A lifting beam is steadied by two 140 mm square posts that slide up and down through a travelling bridge. This part is the housing round one post that joins its two tiers of guide rollers. Measure from the post's axis, midway between the tiers: the roller axles lie 600 mm above and below. Each tier's brackets are screwed to a 15 mm end flange, with M12 screws at 115 and 195 mm from the axis, and their axles lie 100 mm beyond the flange.

A roller presses with up to 8.8 kN. For service, a 30 mm pin passes front to back through housing and post, 235 mm above the middle, and carries 17 kN. Twelve a year.

The two roller tiers form a couple, so what joins them should be stiff in bending and twist. A closed square tube does that in one piece, with flat sides for the bridge's webs.

The screws settle the width. A 280 mm tube with a 6 mm wall has its wall from 134 to 140 mm off the axis, between the rows at 115 and 195, so it stands under the brackets and clear of both rows. Inside, 64 mm remains on each side of the post.

Axles 1,200 apart, less 2 × (100 + 15), leave a length of 970. One 32 mm hole goes through both walls for the pin, with 2 mm of play so that it can be entered by hand. The pin bears on two walls: 17 kN/(2 × 6 × 30) = 47 MPa. The tube is S355, sawn, drilled in a jig, welded in and painted.

The model, in build123d:

```python
"""Guide sleeve."""

from collections import namedtuple
from build123d import *

Bar = namedtuple("Bar", "kind w h wall length")  # a length of stock, centred on its own z axis
RIGHT = (1, 0, 0)
BACK = (0, 1, 0)
UP = (0, 0, 1)
SLEEVE, SLEEVE_Z = Bar("box", 280, 280, 6, 970), 4865
LOCK_HOLE_D = 32
LOCK_Z = 5100


def frame(x=0, y=0, z=0, along=UP, across=None):
    """A plane whose z runs along the given way."""
    along = Vector(along).normalized()
    if across is None:
        across = RIGHT if abs(along.Z) > 0.999 else Vector(UP).cross(along)
    return Plane((x, y, z), x_dir=across, z_dir=along)


def at(x=0, y=0, z=0, along=UP, across=None):
    return Location(frame(x, y, z, along, across))


def section(bar):
    """The cross-section of a stock bar."""
    with BuildSketch() as sketch:
        if bar.kind == "round":
            Circle(bar.w / 2)
        elif bar.kind == "rect":
            Rectangle(bar.w, bar.h)
        elif bar.kind == "box":
            RectangleRounded(bar.w, bar.h, 2 * bar.wall)
            RectangleRounded(bar.w - 2 * bar.wall, bar.h - 2 * bar.wall, bar.wall, mode=Mode.SUBTRACT)
        elif bar.kind == "channel":
            Rectangle(bar.w, bar.h, align=(Align.CENTER, Align.MIN))
            with Locations((0, bar.wall)):
                Rectangle(bar.w - 2 * bar.wall, bar.h, align=(Align.CENTER, Align.MIN), mode=Mode.SUBTRACT)
        else:
            Rectangle(bar.w, bar.h, align=Align.MIN)
            with Locations((bar.wall, bar.wall)):
                Rectangle(bar.w, bar.h, align=Align.MIN, mode=Mode.SUBTRACT)
    return sketch.sketch


def slab(sketch, thickness, plane=Plane.XY, mode=Mode.ADD):
    """Extrudes a sketch evenly to both sides of a plane."""
    extrude(plane.offset(-thickness / 2) * sketch, thickness, dir=plane.z_dir, mode=mode)


def stock(bar):
    slab(section(bar), bar.length)


def rounds(points, along, d, length, mode=Mode.ADD):
    with Locations(*[at(*point, along) for point in points]):
        Cylinder(d / 2, length, align=(Align.CENTER, Align.CENTER, Align.MIN), mode=mode)


def drill(points, along, d, depth):
    rounds(points, along, d, depth, Mode.SUBTRACT)


with BuildPart() as piece:
    stock(SLEEVE)
    drill([(0, -SLEEVE.h / 2, LOCK_Z - SLEEVE_Z)], BACK, LOCK_HOLE_D, SLEEVE.h)

result = piece.part
```
